Closes an extruder's gear case and carries the cap that holds back the screw's 11 kN.

Origin: screw axis on the joint face; heights toward the drive, mm.

- Plate below: M4 at (−36.6, 39), (−36.6, −34.3), (−11.7, −55.3), (73, −55.3), (73, 7.2), (36.6, 39); 4 mm dowels, 2.5 proud, at (12, −54) and (24, 39), their distance varying by ±0.02. The plate is mounted on its lower face, at y −62.5; the cover must not bear there.
- Inside: gear Ø78 to height 11.5; idler Ø38 to 12, at (46.4, −31.3). On the screw's axis a turning flange Ø46 reaches 14.5, and a thrust bearing Ø42 stands on it, up into the cap. The plate is also open round the pinion, Ø27 at (59.1, −4.1). Grease stays in.
- Idler's upper bearing, Ø21 × 5, seat floor at 19.8; inner ring and shaft turn freely.
- Cap: spigot Ø49.96, 10.5 long, face at height 33, six M4 on radius 35 every 60°, the first on +x. It centres the screw's upper bearings.
- An inlet box hangs at y 46.5, up to height 10.
- 150 a year.

The cover has to place two bearing seats truly and pass 11 kN from cap to plate, under an inlet that leaves little height. At 150 a year it is milled from plate, with both seats cut in one set-up.

The gear room is 14 deep with 0.5 round the wheels. On the inlet's side a wall of 4 brings the boss to radius 43.5, 3 clear of the inlet. The hexagonal tower to height 33 gives each cap screw 11.5 of thread.

The pull reaches the wall through a roof only 3 thick. Over a lever of 4.5 at the hexagon's flats, taken as a cantilever, that is about 140 MPa. This is why it is 7075.

Two reamed dowel holes would sometimes not fit pins whose distance varies by 0.04. One hole is round; the other is a slot, 4.04 × 5, pointing at the first, so it only stops rotation. A shallow relief behind the idler's bearing seat keeps the turning ring free.

The cover's lower edge lies at y −62, set back 0.5 from the plate's mounting face. Were it level with that face, a cover milled only 0.1 large would stand 0.1 proud and lift the plate off its mount.

The model, in FreeCAD:

```python
"""Gear cover."""

import FreeCAD as App
import Part
from FreeCAD import Vector
from math import acos, atan2, cos, degrees, hypot, radians, sin


def polar(radius, angle, centre=(0, 0)):
    return centre[0] + radius * cos(radians(angle)), centre[1] + radius * sin(radians(angle))


def level(z, points):
    return [Vector(x, y, z) for x, y in points]


PZ = Vector(0, 0, 1)
NZ = Vector(0, 0, -1)
PITCH = {3: 0.5, 4: 0.7, 5: 0.8, 6: 1.0}  # ISO metric coarse
CLEAR = {3: 3.4, 4: 4.5, 5: 5.5, 6: 6.6}
EDGE = 0.5  # lead-in chamfer of seats and shaft ends
BEVEL = 0.8  # chamfer of the housings' outer edges

AXIS_HEIGHT = 62.5  # the screw above the mounting face
MODULE = 1
IDLER_TEETH = 36
GEAR_TEETH = 76
COUNTER_ANGLE = -34
COUNTER = polar(MODULE * (GEAR_TEETH + IDLER_TEETH) / 2, COUNTER_ANGLE)
COUNTER_BEARING = (12, 21, 5, 14.9)
HEX_SCREWS_R, HEX_CORNER = 35, 4.7
HEX_POINTS = [polar(HEX_SCREWS_R, 60 * k) for k in range(6)]
CAP_SPIGOT_D = 50
CASE_CORNER, CASE_SILL = 5.4, 7.2  # from the screws to the edges, and to the mounting face
SILL_GAP = 0.5  # from the mounting face back to the cover's lower edge
CASE_POINTS = [(-36.6, 39), (-36.6, -34.3), (-11.7, CASE_SILL - AXIS_HEIGHT), (73, CASE_SILL - AXIS_HEIGHT), (73, 7.2), (36.6, 39)]
CASE_NOTCH_R = 8
CASE_DOWELS = [(12, -54), (24, 39)]
COVER_FLANGE, COVER_BOSS, COVER_NOSE, COVER_HEX = 5, 17, 23, 33  # heights above the joint face
BOSS_R, BOSS_SMALL_R, NOSE_R, NOSE_ROOT_R, NOSE_BLEND = 43.5, 21.5, 14.5, 29, 7.5
GEAR_ROOM_R, IDLER_ROOM_R = (MODULE * (teeth / 2 + 1) + 0.5 for teeth in (GEAR_TEETH, IDLER_TEETH))
COVER_ROOM, COVER_SEAT = 14, 19.8
DOWEL_D, DOWEL_DEPTH = 4, 3.2
DOWEL_SLOT_AT, DOWEL_SLOT_L, DOWEL_SLOT_W = CASE_DOWELS[1], 5, DOWEL_D + 0.04
DOWEL_SLOT_ANGLE = degrees(atan2(DOWEL_SLOT_AT[1] - CASE_DOWELS[0][1], DOWEL_SLOT_AT[0] - CASE_DOWELS[0][0]))


def hole(d, mouth, out, depth):
    """A round hole in a face which looks along out."""
    return Part.makeCylinder(d / 2, depth, mouth, -out)


def tapped(out, mouth, d, depth):
    """A tapped hole is drawn at its major diameter."""
    return [hole(d, mouth, out, depth), hole(d - PITCH[d], mouth, out, depth + 2 * PITCH[d])]


def dowelled(out, mouth, d, depth):
    return [hole(d, mouth, out, depth), hole(d - 0.2, mouth, out, depth + 0.6)]


def seat(d, mouth, out, depth, lead_in=EDGE):
    """A bore with its lead-in chamfer."""
    tools = [hole(d, mouth, out, depth)]
    if lead_in:
        tools.append(Part.makeCone(d / 2 + lead_in, d / 2, lead_in, mouth, -out))
    return tools


def edges_at(shape, z):
    """The edges with their centres at a height."""
    return [edge for edge in shape.Edges if abs(edge.CenterOfMass.z - z) < 1e-4]


def teardrop(big, small, height, centre=(0, 0), other=COUNTER):
    angle = degrees(atan2(other[1] - centre[1], other[0] - centre[0]))
    spread = degrees(acos((big - small) / hypot(other[0] - centre[0], other[1] - centre[1])))
    a = level(0, [polar(big, angle + turn, centre) for turn in (spread, 180, -spread)])
    b = level(0, [polar(small, angle + turn, other) for turn in (-spread, 0, spread)])
    outline = Part.Wire([
        Part.Arc(*a).toShape(),
        Part.LineSegment(a[2], b[0]).toShape(),
        Part.Arc(*b).toShape(),
        Part.LineSegment(b[2], a[0]).toShape(),
    ])
    return Part.Face(outline).extrude(Vector(0, 0, height))


def rounded(points, corner, height):
    """A plate that reaches a corner radius beyond a polygon."""
    outline = Part.makePolygon(level(0, points + points[:1]))
    return Part.Face(outline).makeOffset2D(corner).extrude(Vector(0, 0, height))


def case_plate():
    notch = (CASE_POINTS[5][0], CASE_POINTS[4][1])
    sill = [(x, CASE_CORNER + SILL_GAP - AXIS_HEIGHT) for x, _ in CASE_POINTS[2:4]]
    plate = rounded(CASE_POINTS[:2] + sill + [CASE_POINTS[4], notch, CASE_POINTS[5]], CASE_CORNER, COVER_FLANGE)
    inner = Vector(notch[0] + CASE_CORNER, notch[1] + CASE_CORNER, COVER_FLANGE / 2)
    plate = plate.makeFillet(CASE_NOTCH_R, [e for e in plate.Edges if e.CenterOfMass.distanceToPoint(inner) < 0.01])
    return plate.makeChamfer(EDGE, edges_at(plate, 0) + edges_at(plate, COVER_FLANGE))


def boss_block():
    left = CASE_POINTS[0][0] - CASE_CORNER + BEVEL
    boss = teardrop(BOSS_R, BOSS_SMALL_R, COVER_BOSS)
    boss = boss.cut(Part.makeBox(BOSS_R, 2 * BOSS_R, COVER_BOSS, Vector(left - BOSS_R, -BOSS_R, 0)))
    return boss.makeChamfer(BEVEL, edges_at(boss, COVER_BOSS))


def nose_block():
    drop = teardrop(NOSE_ROOT_R, NOSE_R, COVER_NOSE)
    hexagon = rounded(HEX_POINTS, HEX_CORNER, COVER_NOSE)
    nose = drop.fuse(hexagon).removeSplitter()
    # blend the two corners where the outlines cross
    plain = [e.CenterOfMass for e in edges_at(drop, COVER_NOSE / 2) + edges_at(hexagon, COVER_NOSE / 2)]
    crossings = [e for e in edges_at(nose, COVER_NOSE / 2) if min(e.CenterOfMass.distanceToPoint(p) for p in plain) > 0.01]
    return nose.makeFillet(NOSE_BLEND, crossings)


hexagon = rounded(HEX_POINTS, HEX_CORNER, COVER_HEX)
hexagon = hexagon.makeChamfer(EDGE, edges_at(hexagon, COVER_HEX))

cover = case_plate()
for block in (boss_block(), nose_block(), hexagon):
    cover = cover.fuse(block).removeSplitter()

tools = [teardrop(GEAR_ROOM_R, IDLER_ROOM_R, COVER_ROOM)]
tools += seat(CAP_SPIGOT_D, Vector(0, 0, COVER_HEX), PZ, COVER_HEX - COVER_ROOM)
tools += seat(COUNTER_BEARING[1], Vector(*COUNTER, COVER_ROOM), NZ, COVER_SEAT - COVER_ROOM)
tools += seat(COUNTER_BEARING[1] - 3, Vector(*COUNTER, COVER_SEAT), NZ, 0.7, 0)

# dowel slot
reach = (DOWEL_SLOT_L - DOWEL_SLOT_W) / 2
slot_ends = [polar(r, DOWEL_SLOT_ANGLE, DOWEL_SLOT_AT) for r in (-reach, reach)]
tools.append(teardrop(DOWEL_SLOT_W / 2, DOWEL_SLOT_W / 2, DOWEL_DEPTH, *slot_ends))

# screw holes
for mouth in level(COVER_FLANGE, CASE_POINTS):
    tools.append(hole(CLEAR[4], mouth, PZ, COVER_FLANGE))

# dowel hole
tools += dowelled(NZ, Vector(*CASE_DOWELS[0], 0), DOWEL_D, DOWEL_DEPTH)

# cap screws
for mouth in level(COVER_HEX, HEX_POINTS):
    tools += tapped(PZ, mouth, 4, 11.5)

for tool in tools:
    cover = cover.cut(tool)

result = cover.removeSplitter()
Part.show(result)
```
